Two battery packs stand side by side in a robot that tumbles in every direction. Design the tray that holds their feet and lets them slide out towards +x. Datum: centre axis and the deck's top face.

- Packs: 9 × 28 × 24 mm, 13 g each, centred at x 18.5 and 27.7, y 0. Foam above holds them down with their tops at 28 mm.
- A pull ribbon, 10 × 0.2 mm, runs under both along x.
- Deck screws: M2 at (16, −19) and (25.5, −19).
- A screw head on the deck at (26, 0): 5 mm across, 1.9 mm high.
- Brass weight: 12 mm across at (19, 22.5), from 10 mm up. The packs must never touch it.
- Posts: 6 mm across at (32, ±19). Drive case: ends at x 12.2.
- A separate gate closes the +x side, held by an M2 screw from above at (38, 0).

Inside temperature is up to about 47 °C. Three a year.

The foam puts the packs' feet at 4 mm, so the floor is 4 mm thick. That gives depth for a pocket underneath, 6 mm across and 2.4 mm deep, over the screw head. A bed 0.2 mm deep in the top keeps the ribbon flush.

The room is 18.7 × 28.5 mm, 0.25 mm clear of the packs all round. Walls 1.2 mm thick rise 4 mm beside them, with a notch 14 mm wide in the one at −y, and the +x side is open. Only the wall next to the brass weight goes on up, to 29 mm, past the packs' tops. It stands 1 mm off the weight.

An ear 2 mm thick takes both deck screws between the drive case and the post. A round tab at x 38 has a 3 mm hole for the insert that the gate's screw needs.

Three a year suit printing. PETG stands the 47 °C, and the tray prints upright on its floor without supports.

The part in FreeCAD (millimetres):

```python
"""Pack tray."""

import FreeCAD as App
import Part
from FreeCAD import Vector

INSERT_D = 3
SERVO_L = 30
SERVO_NOSE = 6.5
SERVO_MID = SERVO_NOSE - SERVO_L / 2
LUG_PITCH = 35
LUG_XS = (SERVO_MID - LUG_PITCH / 2, SERVO_MID + LUG_PITCH / 2)
PACK = (9, 28, 24)
PACK_XS = (18.5, 27.7)
HOLDER_FLOOR, HOLDER_WALL, HOLDER_H, HOLDER_PLAY, HOLDER_HOLE, EAR_W, EAR_T = 4, 1.2, 8, 0.25, 2.4, 6, 2
TRAY_X = sum(PACK_XS) / 2
TRAY_ROOM = (PACK_XS[1] - PACK_XS[0] + PACK[0] + 2 * HOLDER_PLAY, PACK[1] + 2 * HOLDER_PLAY)
TRAY_SCREWS = [(16, -19), (25.5, -19)]  # long screws, whose ends stand out under the deck
TRAY_LIP, TRAY_NOTCH = 5, 14
TRAY_BACK_H, TRAY_RELIEF_D, TRAY_RELIEF_H = 29, 6, 2.4  # the high wall keeps the packs off the brass weight; the pocket clears the screw head on the deck
GATE_X, GATE_SCREW_X = TRAY_X + TRAY_ROOM[0] / 2, 38  # with the gate off, the packs slide out between the posts
GATE_TAB = 7
RIBBON_W = 10
RIBBON_T = 0.2


def block(length, width, height, x, y, z):
    """A box centred on x and y, standing on z."""
    return Part.makeBox(length, width, height, Vector(x - length / 2, y - width / 2, z))


def panel(xs, ys, corner, height):
    """A rounded rectangle between two x and two y."""
    slab = Part.makeBox(xs[1] - xs[0], ys[1] - ys[0], height, Vector(xs[0], ys[0], 0))
    uprights = [e for e in slab.Edges if abs(e.CenterOfMass.z - height / 2) < 1e-6]
    return slab.makeFillet(corner, uprights)


def gate_tab(height):
    """The tab that takes the gate's screw, on the tray and on the gate."""
    r = GATE_TAB / 2
    low, high = Vector(GATE_SCREW_X, -r, 0), Vector(GATE_SCREW_X, r, 0)
    end = Part.Arc(low, Vector(GATE_SCREW_X + r, 0, 0), high).toShape()
    sides = Part.makePolygon([high, Vector(GATE_X, r, 0), Vector(GATE_X, -r, 0), low])
    return Part.Face(Part.Wire([end] + sides.Edges)).extrude(Vector(0, 0, height))


room_l, room_w = TRAY_ROOM
outer_l, outer_w = room_l + 2 * HOLDER_WALL, room_w + 2 * HOLDER_WALL
tray = panel((TRAY_X - outer_l / 2, TRAY_X + outer_l / 2), (-outer_w / 2, outer_w / 2), HOLDER_WALL, HOLDER_H)
(left, y), (right, _) = TRAY_SCREWS
ears = panel((left - EAR_W / 2, right + EAR_W / 2), (y - EAR_W / 2, 0), EAR_W / 2, EAR_T)
tray = tray.multiFuse([ears, gate_tab(HOLDER_FLOOR)]).removeSplitter()

cuts = [
    block(outer_l, room_w, HOLDER_H, TRAY_X + HOLDER_WALL, 0, HOLDER_FLOOR),
    Part.makeCylinder(INSERT_D / 2, HOLDER_H, Vector(GATE_SCREW_X, 0, -1)),
    block(TRAY_NOTCH, 4 * HOLDER_WALL, HOLDER_H, TRAY_X, -room_w / 2, TRAY_LIP),
]
for screw_x, screw_y in TRAY_SCREWS:
    cuts.append(Part.makeCylinder(HOLDER_HOLE / 2, HOLDER_H, Vector(screw_x, screw_y, -1)))
cuts.append(Part.makeCylinder(TRAY_RELIEF_D / 2, TRAY_RELIEF_H, Vector(-LUG_XS[0], 0, 0)))
for tool in cuts:
    tray = tray.cut(tool)

tray = tray.fuse(block(room_l, HOLDER_WALL, TRAY_BACK_H, TRAY_X, (room_w + HOLDER_WALL) / 2, 0)).removeSplitter()
tray = tray.cut(block(room_l, RIBBON_W + 2 * HOLDER_PLAY, RIBBON_T, TRAY_X, 0, HOLDER_FLOOR - RIBBON_T))  # bed of the pull ribbon

result = tray.removeSplitter()
Part.show(result)
```
